This is the upper rear crossbar of a welded rack on an automatic carrier. An emergency stop hangs beneath it, and people will hit that with a flat hand: allow 200 N, straight inward.

Datum: middle of the bar, seen from behind the vehicle.
- It joins two posts, 20.6 mm square and 408.7 mm apart, face to face.
- The stop's plate is welded to its underside 140 mm to the right. The stop's axis is 20.4 mm below that underside.
- The stop's 4 mm lead, with its plug, enters from the inner side at the same 140 mm, at mid-height, through a grommet for a 12 mm hole. It runs hidden to the right-hand post.
- A button plate lies on the outer face, held by an M4 screw 152.3 mm to the left, at mid-height.

A tray on top adds up to 150 N, spread out. One per vehicle, 200 a year.

A blow on the stop twists the bar as well as bending it, and that decides the section. The stop's axis lies 30.7 mm below the bar's centre, so 200 N gives 6.1 N m. A closed tube, 20.64 mm square with 1 mm walls, sees 6,140/(2 × 19.6² × 1) = 8 MPa in shear. An open channel of the same wall would see about 300 MPa and yield.

Bending adds 37 MPa from the blow, at the lead's hole, and 16 MPa from the tray, which S235 bears easily.

The tube is sawn square to 408.7 mm, to fit between the posts, and drilled on two faces. The outer face has a 6 mm hole, countersunk to 7 mm, for an M4 rivet nut that ends flush under the button plate. The inner face has the 12 mm hole for the grommet. From there the lead runs inside the tube, out of reach of the load.

The model, in CadQuery:

```python
"""Rear stop rail. The rear button's rail, drilled inward for the emergency stop's lead.

The origin is the middle of the bar. Seen from behind the vehicle, z runs to the left; -y is the outer face, and +x is up.
"""

import cadquery as cq

WIDTH = 450
RISER_D = 12
TUBE = 20.64  # 13/16 inch, the stock size nearest to 20
TUBE_WALL = 1
TUBE_R = 1.5
POST_X = (WIDTH - TUBE) / 2
END_RAIL = WIDTH - 2 * TUBE
RIVET_NUT = {4: (6, 7, 10), 6: (9, 10, 14)}  # hole, head, length
PLATE_W = 83
PLATE_X = (WIDTH - PLATE_W) / 2
PLATE_SCREW_X = POST_X - PLATE_X
REAR_STOP_X = -140


def tube(length):
    """Square tube along z, about its middle."""
    bore = TUBE - 2 * TUBE_WALL
    inside = cq.Workplane("XY").box(bore, bore, length).edges("|Z").fillet(TUBE_R - TUBE_WALL)
    return cq.Workplane("XY").box(TUBE, TUBE, length).edges("|Z").fillet(TUBE_R).cut(inside)


def make_button_rail():
    return (
        tube(END_RAIL)
        .faces("<Y")
        .workplane(origin=(0, 0, PLATE_X - PLATE_SCREW_X))
        .cskHole(RIVET_NUT[4][0], RIVET_NUT[4][1], 90, depth=TUBE / 2)
    )


result = (
    make_button_rail()
    .faces(">Y")
    .workplane(origin=(0, 0, REAR_STOP_X))
    .hole(RISER_D, TUBE / 2)
)
```
